This drum tilts about y in a tripod head and carries a stem that leans 40 degrees each way about a line along x at z = 17.8 mm. Its rear journal runs in a 24 mm bush, y = 22 to 31. In front, a wheel grips it on a 9 degree half-angle cone, 24.5 mm at y = -26.75 and 4 mm long; disc springs and the wheel's 9 mm bore follow, then an M6 stud seated at y = -34.6. A 1 mm washer with a 36.4 mm hole lies at y = -22. A worm lies on y, in a 10 mm bush at y = -18 and an M18 x 1 nut with a 16 mm pilot behind; it drives a 27.2 mm wheel on the lean axis, under the stem's hood. The stem fills x = -3.3 to 12, with a 14.6 mm radius hood up to x = 4.8, a 12.2 mm radius hub beside it and a neck 15 mm wide, which widens toward +x at 28 degrees from 10 mm above the lean axis; its pivots need 19 mm and 8 mm bores. A 4 mm rear pin stops the tilt, 21 mm off axis at x = -12 and z = 17.2. The floor is 31 mm below, and the tripod hub stands 0.5 mm out of it. Each axis carries 8 N m; 1,000 yearly.

Most of these seats share the tilt axis, so the drum is turned from 6061 aluminium, then milled and hard anodised black against wear. The body has a 29.5 mm radius, which clears the floor by 1.5 mm and the tripod hub by 1 mm.

The cone runs 0.8 mm past its seat, so the wheel can follow as it wears. A 36 mm spigot, 0.7 mm high, centres the washer and stays below its face.

A slot from above takes the stem, wide at the hood and narrow beside it. Its floor, 4 mm above the axis, cuts into the 16 mm worm bore, so worm and wheel can mesh. Ledges milled at 40 degrees stop the lean.

Both pivot bores are cut from one side, on one line. A tapped M5 hole beyond the small one takes a screw that removes the stem's float. A curved pocket, 41 mm deep from the rear, saves weight below the worm and leaves a 3 mm front wall.

The part in FreeCAD (millimetres):

```python
"""Drum."""

import FreeCAD as App
import Part
from FreeCAD import Vector
from math import cos, radians, sin, tan

EDGE = 0.4
PLAY = 0.04
DOWEL_TIGHT = 0.02
FINE = 1  # pitch of the M18 thread
REAM_STOCK, REAM_ROOM = 0.2, 0.6  # a reamed hole is drilled so much smaller and deeper
POST_D = 36
CRADLE_FRONT = -39
TILT_Z = 46  # height of the drum's axis over the tripod; here z = 0 is that axis
CHEEK_BACK = -22.5
SLANT = 30
PIVOT_D = 24
STOP_R = 21
STOP_ANGLE = 125
STOP_D = 4
STOP_L = 10
STOP_OUT = 4
MODULE = 0.8
WORM_D = 10
LEAN_TEETH = 32
WORM_SHIFT = 4
WORM_SET = WORM_SHIFT / 2  # the tilt and lean wheels mesh so far from their worms' middles, toward the knob
LEAN_CENTRES = (MODULE * LEAN_TEETH + WORM_D) / 2
LEAN_Z = TILT_Z + LEAN_CENTRES
WORM_Y = (CRADLE_FRONT + CHEEK_BACK) / 2
LEAN_SPAN = 14.5
LEAN_STUB = 7.5
LINED_D = 10
LINED_L = 5.5
LINED_WALL = 1
LEAN_BORE_D, LEAN_BORE_Y = 16, 18
NUT_M = 18
JOURNAL_L = 9
CONE_ANGLE, CONE_ROOM, CONE_LIFT = 9, 0.8, 0.4  # half-angle; a wheel's room to go further on its cone, and to leave it
TILT_WHEEL_W, TILT_SEAT_D, TILT_SEAT_L = 8, 24.5, 4
LEAN_WHEEL_W = 6.1
PILOT_D = 9  # guides the disc springs, and the wheel when it is free
THRUST_W = 5
STUD_M = 6
STUD_ROOM = CONE_ROOM  # under the thrust bearing, which follows the wheel
RELEASE_KNOB_Z = THRUST_W + 1.4
STUB_D = 6
STUB_L = 4
END_SCREW_M = 5
DRUM_R, DRUM_HALF, DRUM_BAND, DRUM_TOP = 29.5, 22, 13.3, 28.8
SLEEVE_D, LIP_D, LIP_X = 19, 8, -9.5
GLIDE_SPIGOT_H = 0.7  # on the drum's front face: centres the glide washer
STEM_LEFT, STEM_RIGHT, NECK_T, NECK_SLANT, NECK_KNEE = -3.3, 12, 15, 28, 10
HOOD_WALL = 0.8
LEAN = 40
LEAN_WHEEL_X = STEM_LEFT + CONE_LIFT  # the wheel has room to leave its cone
CONE_BACK = LEAN_WHEEL_X + LEAN_WHEEL_W + CONE_ROOM
HOOD_RIGHT = CONE_BACK + HOOD_WALL
SLOT_LEFT, SLOT_RIGHT = STEM_LEFT - PLAY / 2, STEM_RIGHT + 0.2  # the end screw holds the stem against the left wall
SLOT_WIDE, SLOT_NARROW, SLOT_DEPTH, SLOT_CORNER = 17.7, 15, 13.8, 3.1
DRUM_HOLLOW = (18, 10.8, 270, 160, 41)
TILT_KNOB_Y = -41.8
PLATFORM_Z = 89


def turned(*points, origin=Vector(0, 0, 0)):
    """Solid round piece along Y, from (diameter, height) along its outside."""
    side = [Vector(d / 2, h, 0) for d, h in points]
    start, end = Vector(0, side[0].y, 0), Vector(0, side[-1].y, 0)
    profile = Part.Face(Part.makePolygon([start, *side, end, start]))
    return profile.revolve(Vector(0, 0, 0), Vector(0, 1, 0), 360).translated(origin)


def stepped(start, *steps):
    """Points of a stepped shaft or bore, from (diameter, height at which the step ends)."""
    heights = [start, *[h for _, h in steps]]
    return [p for (d, end), begin in zip(steps, heights) for p in ((d, begin), (d, end))]


def pilot(d):
    """The drill before a reamer."""
    return round(d - REAM_STOCK, 1)


def reamed(at, d, depth):
    """Reamed hole toward -Y, with the drill's point at its end."""
    drilled = depth + REAM_ROOM
    tip = drilled + pilot(d) / 2 * tan(radians(31))
    return turned(*stepped(0, (d, -depth), (pilot(d), -drilled)), (0.01, -tip), origin=at)


def polar(r, angle):
    return Vector(r * cos(angle), 0, r * sin(angle))


def crescent(y, r, width, middle, arc, depth):
    """A curved slot, milled toward -Y."""
    start, mid, end = radians(middle - arc / 2), radians(middle), radians(middle + arc / 2)
    inner, outer = r - width / 2, r + width / 2

    def cap(angle, out):
        return polar(r, angle) + polar(width / 2, angle + out * radians(90))

    outline = Part.Wire([
        Part.Arc(polar(outer, start), polar(outer, mid), polar(outer, end)).toShape(),
        Part.Arc(polar(outer, end), cap(end, 1), polar(inner, end)).toShape(),
        Part.Arc(polar(inner, end), polar(inner, mid), polar(inner, start)).toShape(),
        Part.Arc(polar(inner, start), cap(start, -1), polar(outer, start)).toShape(),
    ])
    return Part.Face(outline).extrude(Vector(0, -depth, 0)).translated(Vector(0, y, 0))


def cone_d(seat_d, depth):
    return seat_d - 2 * depth * tan(radians(CONE_ANGLE))


TILT_SEAT_Y = TILT_KNOB_Y + RELEASE_KNOB_Z  # where the thrust bearings sit
SPINDLE_END = SLOT_RIGHT + STUB_L
DRUM_END = DRUM_HALF + JOURNAL_L
DRUM_NOSE = TILT_SEAT_Y + STUD_ROOM
TILT_CONE_Y = WORM_Y + TILT_WHEEL_W / 2 - TILT_SEAT_L  # the cone's nose
LINED_REAM, LINED_DRILL = LEAN_BORE_Y + LINED_L - 0.8, WORM_SET + LEAN_SPAN + LEAN_STUB + 0.3
NUT_TAP = JOURNAL_L - 1.6 * FINE
JOURNAL_D, JOURNAL_REAM, JOURNAL_DRILL = STUB_D + 2 * LINED_WALL, SPINDLE_END + 0.2, SPINDLE_END + 0.8
STOP_AT = polar(STOP_R, radians(STOP_ANGLE))
STEM_TOP = PLATFORM_Z - LEAN_Z


def drum_blank():
    face_d = 2 * (DRUM_R - (DRUM_HALF - DRUM_BAND) * tan(radians(SLANT)))
    big, small = TILT_CONE_Y + TILT_SEAT_L + CONE_ROOM, TILT_CONE_Y
    blank = turned((PIVOT_D - PLAY - 2 * EDGE, DRUM_END), (PIVOT_D - PLAY, DRUM_END - EDGE),
                   (PIVOT_D - PLAY, DRUM_HALF), (face_d, DRUM_HALF), (2 * DRUM_R, DRUM_BAND),
                   (2 * DRUM_R, -DRUM_BAND), (face_d, -DRUM_HALF),
                   *stepped(-DRUM_HALF, (POST_D, -DRUM_HALF - GLIDE_SPIGOT_H), (cone_d(TILT_SEAT_D, -CONE_ROOM), big)),
                   (cone_d(TILT_SEAT_D, TILT_SEAT_L), small), *stepped(small, (PILOT_D - PLAY, DRUM_NOSE)))
    bore = turned(*stepped(DRUM_END, (NUT_M, DRUM_END - NUT_TAP), (NUT_M - FINE, DRUM_HALF), (LEAN_BORE_D, -LEAN_BORE_Y),
                           (LINED_D, -LINED_REAM), (pilot(LINED_D), -LINED_DRILL), (STUD_M, DRUM_NOSE)))
    return blank.cut(bore)


def slot_part(end, half):
    box = Part.makeBox(end - SLOT_LEFT, 2 * half, DRUM_R, Vector(SLOT_LEFT, -half, LEAN_CENTRES - SLOT_DEPTH))
    upright = [e for e in box.Edges if abs(e.tangentAt(e.FirstParameter).z) > 0.9]
    return box.makeFillet(SLOT_CORNER, upright)


def neck_room():
    """The neck's outline with room to swing: across, and along the stem from the lean axis."""
    left, right, top = SLOT_LEFT, SLOT_RIGHT, STEM_TOP + 5
    knee = NECK_KNEE - 1
    return [(left, 5), (right, 5), (right, knee), (right + (top - knee) * tan(radians(NECK_SLANT)), top), (left, top)]


def leaned_neck(side):
    """Where the neck lies at the end of the lean; side is the sign of y."""
    points = [Vector(x, side * NECK_T / 2, z) for x, z in neck_room()]
    neck = Part.Face(Part.makePolygon([*points, points[0]])).extrude(Vector(0, -side * DRUM_R, 0))
    neck.rotate(Vector(0, 0, 0), Vector(1, 0, 0), -side * LEAN)
    return neck.translated(Vector(0, 0, LEAN_CENTRES))


axis = Vector(0, 0, LEAN_CENTRES)
left, right = Vector(-1, 0, 0), Vector(1, 0, 0)
drum = drum_blank()
drum = drum.cut(Part.makeBox(2 * DRUM_R, 2 * DRUM_R, DRUM_R, Vector(-DRUM_R, -DRUM_R, DRUM_TOP)))

# Seen from above: wide for wheel and hood, narrow for the stem's hub.
drum = drum.cut(slot_part(HOOD_RIGHT + 0.5, SLOT_WIDE).fuse(slot_part(SLOT_RIGHT, SLOT_NARROW)).removeSplitter())
for side in (-1, 1):
    drum = drum.cut(leaned_neck(side))

for tool in (
    Part.makeCylinder(SLEEVE_D / 2, DRUM_R, axis, left),
    Part.makeCylinder(LIP_D / 2, DRUM_R, Vector(LIP_X, 0, LEAN_CENTRES + SLEEVE_D / 2), left),  # blunts the lip where that bore runs out
    Part.makeCylinder(JOURNAL_D / 2, JOURNAL_REAM, axis, right),
    Part.makeCylinder(pilot(JOURNAL_D) / 2, JOURNAL_DRILL, axis, right),
    Part.makeCylinder(END_SCREW_M / 2, DRUM_R, axis, right),
    reamed(Vector(STOP_AT.x, DRUM_HALF, STOP_AT.z), STOP_D - DOWEL_TIGHT, STOP_L - STOP_OUT),
    crescent(DRUM_HALF, *DRUM_HOLLOW),
):
    drum = drum.cut(tool)

result = drum.removeSplitter()
Part.show(result)
```
